A 160 kg spraying quadcopter stands on two of these, one a side, so 600 a year. Each makes a front leg, a rear leg and the tie between them, in one plane that leans 10° inward.

Measure in that plane from the front foot, at the height of the hoop's centre line there; the ground is 21 mm lower, under a rubber foot 6 mm thick that is glued round each bend. The rear foot is 698 aft. The legs' axes meet the frame's plates at 110 aft, 570 up, and at 535 aft, 502 up. They splay 20° (front) and 29° (rear) toward their feet, and end in welded sleeves of 30.2 mm bore, 55 long. Crossbars are bolted to both legs 240 up, by M5 bolts that slant 3.5° (front) and 5° (rear) out of the hoop's plane, one way on the right of the machine and the other way on the left.

A hard landing puts 1,250 N on a front foot and 1,100 N on a rear one. Between the feet, keep 100 mm clear of the ground.

One bent tube gives both legs and the tie without a joint near the ground. The sleeves set 30 mm outside, and I take a 2 mm wall. The rear leg is worst: 1,100 N acts 157 mm off the end of its sleeve, so 173 N m / 1,155 mm³ = 150 MPa. 6061 in the T6 state yields at about 240.

In that state it won't take these bends. I bend it soft on a 68 mm radius, the least this tube bears, and heat-treat it to T6 after welding, which also restores the welded ends.

At each foot the tube turns through 170° or more, so the hoop stands on two round bends. Between them the tube rises 115 mm to a level rail, whose underside is 119 mm above the ground. The ends stop 10 mm short of the plates. Holes of 7 and 8 mm take the crossbars' bolts, wide enough for their slant on either side of the machine.

The part in OpenSCAD (millimetres):

```openscad
// Landing hoop. x runs aft and y up in its plane; the front foot is at x = -230, and y = 0 is the height of the centre line at the feet.

$fn = 48;
BEND_STEP = 5;  // degrees of a bend to a facet

// post_z, leg_y, splay
FRONT = [590, -120, 20];
REAR = [523, 305, 29];
LEG_D = 30;
LEG_WALL = 2;
LEG_BEND = 68;  // the radius is the least that the tube bears
LEG_LEAN = 10;
LEG_RISE = 60;
FOOT_D = 42;
RAIL_HEIGHT = 115;
LEG_PLATE = 8;
LEG_END_GAP = 10;
BAR_Z = 257;

function post_z(end) = end[0];
function leg_y(end) = end[1];
function splay(end) = end[2];
function dir(angle) = [cos(angle), sin(angle)];

// The sign of x from an end of the hoop toward the other.
function inward(end) = end == FRONT ? 1 : -1;

// Where a leg's axis meets its plate, in the hoop's plane.
function leg_top(end) = [leg_y(end), (post_z(end) - LEG_PLATE - FOOT_D / 2) / cos(LEG_LEAN)];

function leg_angle(end) = 90 - inward(end) * splay(end);
function leg_way(end) = dir(leg_angle(end));
function leg_length(end) = (leg_top(end)[1] - LEG_BEND * (1 + sin(splay(end)))) / cos(splay(end));
function foot_centre(end) = [
    leg_y(end) + inward(end) * (LEG_BEND * cos(splay(end)) - leg_length(end) * sin(splay(end))),
    LEG_BEND
];

RISER_L = (RAIL_HEIGHT - 2 * LEG_BEND * (1 - cos(LEG_RISE))) / sin(LEG_RISE);
RAIL_L = foot_centre(REAR)[0] - foot_centre(FRONT)[0] - 2 * (2 * LEG_BEND * sin(LEG_RISE) + RISER_L * cos(LEG_RISE));
HOOP_START = leg_top(FRONT) - leg_way(FRONT) * LEG_END_GAP;
HOOP_RUN = [  // straight, then bend
    [leg_length(FRONT) - LEG_END_GAP, 90 + splay(FRONT) + LEG_RISE],
    [RISER_L, -LEG_RISE],
    [RAIL_L, -LEG_RISE],
    [RISER_L, 90 + splay(REAR) + LEG_RISE],
    [leg_length(REAR) - LEG_END_GAP, 0]
];

// The stations of the centre line after a place, from step i of the run on: each a point and a heading.
function stations(at, way, i = 0) =
    let (
        bend = HOOP_RUN[i][1],
        start = at + HOOP_RUN[i][0] * dir(way)
    )
    bend == 0 ? [[start, way]] :
    let (
        to_centre = sign(bend) * LEG_BEND,
        centre = start + to_centre * dir(way + 90),
        n = ceil(abs(bend) / BEND_STEP),
        arc = [for (k = [0 : n])
            let (w = way + bend * k / n)
            [centre - to_centre * dir(w + 90), w]]
    )
    concat(arc, stations(arc[n][0], way + bend, i + 1));

// A circle of points square to the centre line.
function ring(station, r) = [
    for (i = [0 : $fn - 1])
        let (
            a = 360 * i / $fn,
            p = station[0] + r * cos(a) * dir(station[1] + 90)
        )
        [p[0], p[1], r * sin(a)]
];

// The skin goes out along the outside of the tube and back along its bore.
module tube(path, r, wall) {
    last = len(path) - 1;
    rings = concat(
        [for (i = [0 : last]) ring(path[i], r)],
        [for (i = [0 : last]) ring(path[last - i], r - wall)]
    );
    count = len(rings);
    polyhedron(
        points = [for (points = rings) for (p = points) p],
        faces = [
            for (j = [0 : count - 1])
                for (i = [0 : $fn - 1])
                    let (
                        here = j * $fn,
                        next = ((j + 1) % count) * $fn,
                        k = (i + 1) % $fn
                    )
                    [here + i, next + i, next + k, here + k]
        ],
        convexity = 10
    );
}

// For the bolt of a crossbar's tee; wide enough for its slant on the right hoop and on the left one.
module bar_hole(end) {
    at = leg_top(end) - leg_way(end) * ((leg_top(end)[1] - (BAR_Z - FOOT_D / 2) / cos(LEG_LEAN)) / cos(splay(end)));
    translate([at[0], at[1], 0])
        rotate(leg_angle(end))
            rotate([90, 0, 0])
                cylinder(d = end == FRONT ? 7 : 8, h = 2 * LEG_D, center = true);
}

module hoop() {
    way = leg_angle(FRONT) + 180;
    difference() {
        tube(concat([[HOOP_START, way]], stations(HOOP_START, way)), LEG_D / 2, LEG_WALL);
        bar_hole(FRONT);
        bar_hole(REAR);
    }
}

hoop();
```
